Frame of a locksmith's pick and decoder; its front replaces a car key. Axes in mm: x from the nose, y from the centre line, z from the back.
- Key: 32×9.2×3 up to the lock face, diagonal edges rebated 0.4×1 to x 29. Sprung wafer ledges run 1 deep in both faces, x 4–19.
- Two lifters, z 1–2: stems at y ±1.8–3.7, rears to ±5.1. Feelers reach 0.52 beyond, the +y one backwards, the other forwards. Their 1.52 pivot pins, 0.5 proud in front, travel x 33.5–48.5 at y ±2.2.
- Cover, 1 thick, flush behind: 10.2 wide from x 32.9, 16.8 at x 44.2–48, then 11.8. Countersunk 1.6 holes at x 46.1, y ±6.5.
- Handle ears, 17.9 apart, must spring 0.3 a side; 1 m6 pins at x 49.1, z 1.7.
- Loads at the lock face: 0.26 Nm twist, 0.77 Nm bending.
- Wet hands; 2,000 yearly, no dies.

The key's walls are too thin to join from layers, so I mill the whole frame from 420 stainless bar. Blade and sleeve are hardened. The head stays soft, so that its two 1.5 mm studs can be riveted into the cover and the pin seats keep their reamed 0.985 mm.

Lanes cut from the back to z 2.06 give the lifters 0.06 mm of play under a 0.94 mm roof. Grooves 1.62 mm wide guide the pivot pins and end 0.4 mm beyond their travel, as stops.

A 3.5 mm window bares the ledges, and the rails beside it hide the stems. Lips of 0.3 mm behind and 0.34 mm in front keep the ledges off the resting feelers. The first is undercut with a 7.2 mm disc cutter.

The 18.5 mm head spreads the ears 0.3 mm a side. At the lock face, twist gives 265 × 0.94/3.25 = 77 MPa and bending 770 × 2.12/7.2 = 227 MPa.

CAD program (FreeCAD, mm):

```python
"""Body. Feeler and sheath A belong to the lifter at +y, B to the one at -y."""

import FreeCAD as App
import Part
from FreeCAD import Vector
from math import radians, sin, tan

BODY_T = 3
BLADE_L, BLADE_W, NOSE_R, SHOULDER_R = 32, 9.2, 0.5, 0.5
SLEEVE_X, SLEEVE_W = 43.5, 12
BODY_L, HEAD_W, HEAD_CHAMFER = 50.5, 18.5, 0.3
CORNER_R = 0.8  # inside corners are left round by the cutter
WINDOW_X, WINDOW_L, WINDOW_W = 1.2, 19.8, 3.5
TRACK_DEPTH = 1  # of the nose grooves and edge rebates
FLARE_X, RAMP_ANGLE = 0.5, 35  # a flare leads the wafers into the nose groove, and a ramp leads them back out
REBATE_W, REBATE_X, REBATE_R = 0.4, 29.5, 2
SHEATH_X, SHEATH_Y = 2, 3.8  # room for the arms under the rails
LANE_X, LANE_Y, STEP_R = 32.8, 5.2, 0.5  # lanes in which the arms swing
RIB_X, RIB_W = 35, 0.6  # rib between the lanes
RELIEF_X, RELIEF_Y, RELIEF_DEPTH = 21.6, 3, 0.6  # room in the roof for feeler B, whose lip keeps the wafers in front of it
UNDERCUT_X, UNDERCUT_D, LIP_T = (5.3, 27), 7.2, 0.3  # sheath A is undercut, so that a lip on the back does the same for feeler A
STUD_X, STUD_Y, STUD_D = 46.1, 6.5, 1.5  # two studs of the body are riveted into the tongue
PLATE_X, PLATE_END, PLATE_W, PLATE_T, PLATE_R = 50.9, 111, 27, 1, 2.5
NECK_Y, SEAM = 5.9, 0.1  # the tongue is let into the back of the sleeve, and lies on its rib and ledges
WING = 1.9
STUD_SINK = 2.6
POSITIONS, PITCH = 7, 2.5
ARM_T = 1
PLAY = 0.06
FULCRUM_X, FULCRUM_Y, OVERTRAVEL = 33.5, 2.2, 0.4  # with the feeler at the deepest wafer
GROOVE_W = 1.62
GROOVE_DEPTH = 0.52
PIN_X = 49.1
PIN_Z = 1.7
SEAT_D = 0.985
SEAT_DEPTH = 2.8
ROOF_Z = PLATE_T + ARM_T + PLAY
UNDERCUT_Y = SHEATH_Y - UNDERCUT_D / 2
TRAVEL = (POSITIONS - 1) * PITCH
STUD_SHANK = PLATE_T - (STUD_SINK - STUD_D) / 2  # orbital riveting spreads only the end: the shank keeps its play in the hole
STUD_HEAD = (STUD_D**3 + 6 * STUD_D**2 * (PLATE_T - STUD_SHANK))**(1 / 3)  # riveted, it keeps its volume


def rounded(corners):
    """An outline, ready to extrude, from corners (x, y) or (x, y, radius)."""
    points = [Vector(c[0], c[1], 0) for c in corners]
    turns = []  # start, middle and end of each corner
    for i, corner in enumerate(corners):
        point = points[i]
        if len(corner) == 2:
            turns.append((point, point, point))
            continue
        radius = corner[2]
        back = (points[i - 1] - point).normalize()
        ahead = (points[(i + 1) % len(points)] - point).normalize()
        half_angle = back.getAngle(ahead) / 2
        reach = radius / tan(half_angle)
        middle = point + (back + ahead).normalize() * (radius / sin(half_angle) - radius)
        turns.append((point + back * reach, middle, point + ahead * reach))
    edges = []
    for (start, middle, end), following in zip(turns, turns[1:] + turns[:1]):
        if start != end:
            edges.append(Part.Arc(start, middle, end).toShape())
        edges.append(Part.makeLine(end, following[0]))
    return Part.Face(Part.Wire(edges))


def slot(x, y, length, width):
    """An outline with round ends, along x and centred on (x, y)."""
    r = width / 2
    left, right = x - length / 2 + r, x + length / 2 - r
    return Part.Face(Part.Wire([
        Part.makeLine(Vector(left, y - r, 0), Vector(right, y - r, 0)),
        Part.Arc(Vector(right, y - r, 0), Vector(right + r, y, 0), Vector(right, y + r, 0)).toShape(),
        Part.makeLine(Vector(right, y + r, 0), Vector(left, y + r, 0)),
        Part.Arc(Vector(left, y + r, 0), Vector(left - r, y, 0), Vector(left, y - r, 0)).toShape(),
    ]))


def both_sides(half, near=None):
    """An outline about the x axis, from the corners of its far half, nose first; the near half mirrors it unless given."""
    return rounded([(x, -y, *r) for x, y, *r in near or half] + half[::-1])


def body_outline():
    return both_sides([(0, BLADE_W / 2, NOSE_R), (BLADE_L, BLADE_W / 2, SHOULDER_R), (BLADE_L, SLEEVE_W / 2),
                       (SLEEVE_X, SLEEVE_W / 2, CORNER_R), (SLEEVE_X, HEAD_W / 2), (BODY_L, HEAD_W / 2)])


def ramp(x=None, y=None):
    """The corner at x, or at y, on the ramp that leads from the nose groove to the sheath."""
    slope = tan(radians(RAMP_ANGLE))
    x = x or WINDOW_X + (y - WINDOW_W / 2) / slope
    return x, WINDOW_W / 2 + (x - WINDOW_X) * slope, CORNER_R


def track_outline(back):
    """The flared groove through the nose; on the back it opens into sheath B."""
    half, reach = WINDOW_W / 2, 2 * WINDOW_W
    flare = [(FLARE_X - reach, half + reach * tan(radians(RAMP_ANGLE))), (FLARE_X, half)]
    return both_sides([*flare, (reach, half)], [*flare, (WINDOW_X, half), ramp(y=SHEATH_Y), (reach, SHEATH_Y)] if back else None)


def lanes_outline():
    """What lies open to the back: the lanes, sheath B, and sheath A behind its lip."""
    lip = [(SHEATH_X, WINDOW_W / 2, WINDOW_W / 2), (RELIEF_X, WINDOW_W / 2, STEP_R), (RELIEF_X, SHEATH_Y, CORNER_R)]
    lane = [(LANE_X, SHEATH_Y, STEP_R), (LANE_X, LANE_Y, CORNER_R), (BODY_L, LANE_Y)]
    return both_sides(lip + lane, [ramp(x=SHEATH_X), ramp(y=SHEATH_Y), *lane])


def relief_outline():
    return rounded([*[(x, -y, r) for x, y, r in (ramp(x=SHEATH_X), ramp(y=RELIEF_Y))], (RELIEF_X, -RELIEF_Y, CORNER_R),
                    (RELIEF_X, WINDOW_W / 2, CORNER_R), (SHEATH_X, WINDOW_W / 2, CORNER_R)])


def window_outline():
    return slot(WINDOW_X + WINDOW_L / 2, 0, WINDOW_L, WINDOW_W)


def plate_outline():
    lane = LANE_Y - SEAM
    wing = [(STUD_X - WING, lane), (STUD_X - WING, STUD_Y + WING), (STUD_X + WING, STUD_Y + WING), (STUD_X + WING, NECK_Y)]
    return both_sides([(LANE_X + SEAM, lane, CORNER_R - SEAM), *[(x, y, STEP_R) for x, y in wing], (PLATE_X, NECK_Y, CORNER_R),
                       (PLATE_X, PLATE_W / 2, PLATE_R), (PLATE_END, PLATE_W / 2, PLATE_R)])


riveted = True

body = body_outline().extrude(Vector(0, 0, BODY_T))
head_edges = [e for e in body.Edges if e.BoundBox.XMin > BODY_L - 0.01 and e.BoundBox.ZMin > BODY_T - 0.01]
body = body.makeChamfer(HEAD_CHAMFER, head_edges)
body = body.cut(lanes_outline().extrude(Vector(0, 0, ROOF_Z)))
undercut = (  # sheath A, over its lip
    slot(sum(UNDERCUT_X) / 2, UNDERCUT_Y, UNDERCUT_X[1] - UNDERCUT_X[0] + UNDERCUT_D, UNDERCUT_D)
    .extrude(Vector(0, 0, ROOF_Z - LIP_T))
    .translated(Vector(0, 0, LIP_T))
)
body = body.cut(undercut)
body = body.fuse(Part.makeBox(BODY_L - RIB_X, RIB_W, ROOF_Z, Vector(RIB_X, -RIB_W / 2, 0))).removeSplitter()
body = body.cut(relief_outline().extrude(Vector(0, 0, ROOF_Z + RELIEF_DEPTH)))
for y in (FULCRUM_Y, -FULCRUM_Y):
    groove = slot(FULCRUM_X + TRAVEL / 2, y, TRAVEL + 2 * OVERTRAVEL + GROOVE_W, GROOVE_W)
    body = body.cut(groove.extrude(Vector(0, 0, ROOF_Z + GROOVE_DEPTH)))
body = body.cut(plate_outline().makeOffset2D(SEAM).extrude(Vector(0, 0, PLATE_T)))  # seat for the tongue
body = body.cut(window_outline().extrude(Vector(0, 0, BODY_T)))

for z, side in ((0, 1), (BODY_T - TRACK_DEPTH, -1)):  # the key is reversible
    track = track_outline(back=z == 0).extrude(Vector(0, 0, TRACK_DEPTH))
    body = body.cut(track.translated(Vector(0, 0, z)))
    rebate = (  # edge rebate
        slot(0, side * (BLADE_W / 2 - REBATE_W + REBATE_R), 2 * REBATE_X + 2 * REBATE_R, 2 * REBATE_R)
        .extrude(Vector(0, 0, TRACK_DEPTH))
        .translated(Vector(0, 0, z))
    )
    body = body.cut(rebate)

for side in (1, -1):  # pin seats
    seat = Part.makeCylinder(SEAT_D / 2, SEAT_DEPTH, Vector(PIN_X, side * HEAD_W / 2, PIN_Z), Vector(0, -side, 0))
    body = body.cut(seat)

for side in (1, -1):
    shank_t = STUD_SHANK if riveted else PLATE_T
    shank = Part.makeCylinder(STUD_D / 2, shank_t, Vector(STUD_X, side * STUD_Y, PLATE_T - shank_t))
    body = body.fuse(shank)
    if riveted:  # the heads seat in the countersinks, which locate the plate
        head_t = (STUD_HEAD - STUD_D) / 2
        head = Part.makeCone(STUD_HEAD / 2, STUD_D / 2, head_t,
                             Vector(STUD_X, side * STUD_Y, PLATE_T - STUD_SHANK - head_t))
        body = body.fuse(head)

result = body.removeSplitter()
Part.show(result)
```
